This part joins the end of a polisher's bridge beam to the truck that runs on the side frame. From the beam's axis (y) and the floor (z): the beam is 350 mm square, centred on z = 1,260; the truck is 1,060 mm long, with its floor at z = 1,114 and its closed top at z = 1,510. A bellows flange spans y = ±205, z = 1,445 to 1,555, with M6 screws at y = ±185, z = 1,542. Limit switches need brackets at y = ±330, z = 1,066 to 1,078, above flags whose tops are at z = 1,059. Their leads enter the truck, and a cable crosses through the beam. The end load is 21 kN. Eighty are made a year.

The end load enters through the weld round the beam. Over 1,400 mm of seam, 21 kN is only 15 N/mm, so 12 mm S235 plate is ample. It is laser-cut, drilled and painted with the bridge.

The outline is 1,060 mm wide at the truck's foot and narrows to 400 mm at its top. Below the truck's floor it hangs on as a skirt to z = 1,066. That gives the switch brackets something to be welded to and still passes 7 mm above the flags.

At the top, a tab as wide as the bellows flange rises to z = 1,555. Its two screws lie above the truck's closed top, where a key still reaches them after welding. A 100 mm hole at the beam's centre vents the section and passes the cable. Two 20 mm holes take the switch leads.

The part in OpenSCAD (millimetres):

```openscad
// Inner cheek.

$fn = 96;

CLEAR_6 = 6.6;
TRUCK_HALF = 530;
TRUCK_DECK = 1265;
TOWER_FOOT = 360;
TOWER_HALF = 200;
TOWER_TOP = 1510;
CHEEK_T = 12;
SKIRT_Z = 1066;
SWITCH_Y = 330;
SWITCH_DUCT_Z = 1205;
SMALL_DUCT = 20;
BEAM_Z = 1260;
SLING_D = 100;
BELLOWS_HALF = 205;
BELLOWS_Z0 = 1445;
BELLOWS_Z1 = 1555;
BELLOWS_SCREWS = [for (y = [-185, 185]) [y, 1542]];

module drill(points, diameter) {
    for (p = points) translate(p) circle(d = diameter);
}

module cheek_outline(bottom) {
    polygon([
        [TRUCK_HALF, bottom],
        [TRUCK_HALF, TRUCK_DECK],
        [TOWER_FOOT, TRUCK_DECK],
        [TOWER_HALF, TOWER_TOP],
        [-TOWER_HALF, TOWER_TOP],
        [-TOWER_FOOT, TRUCK_DECK],
        [-TRUCK_HALF, TRUCK_DECK],
        [-TRUCK_HALF, bottom]
    ]);
}

module inner_cheek() {
    rotate([90, 0, 90])
    linear_extrude(CHEEK_T, center = true)
    difference() {
        union() {
            cheek_outline(SKIRT_Z);
            translate([-BELLOWS_HALF, BELLOWS_Z0])
                square([2 * BELLOWS_HALF, BELLOWS_Z1 - BELLOWS_Z0]);
        }
        drill([[0, BEAM_Z]], SLING_D);  // vent
        drill(BELLOWS_SCREWS, CLEAR_6);
        drill([for (y = [-SWITCH_Y, SWITCH_Y]) [y, SWITCH_DUCT_Z]], SMALL_DUCT);
    }
}

inner_cheek();
```
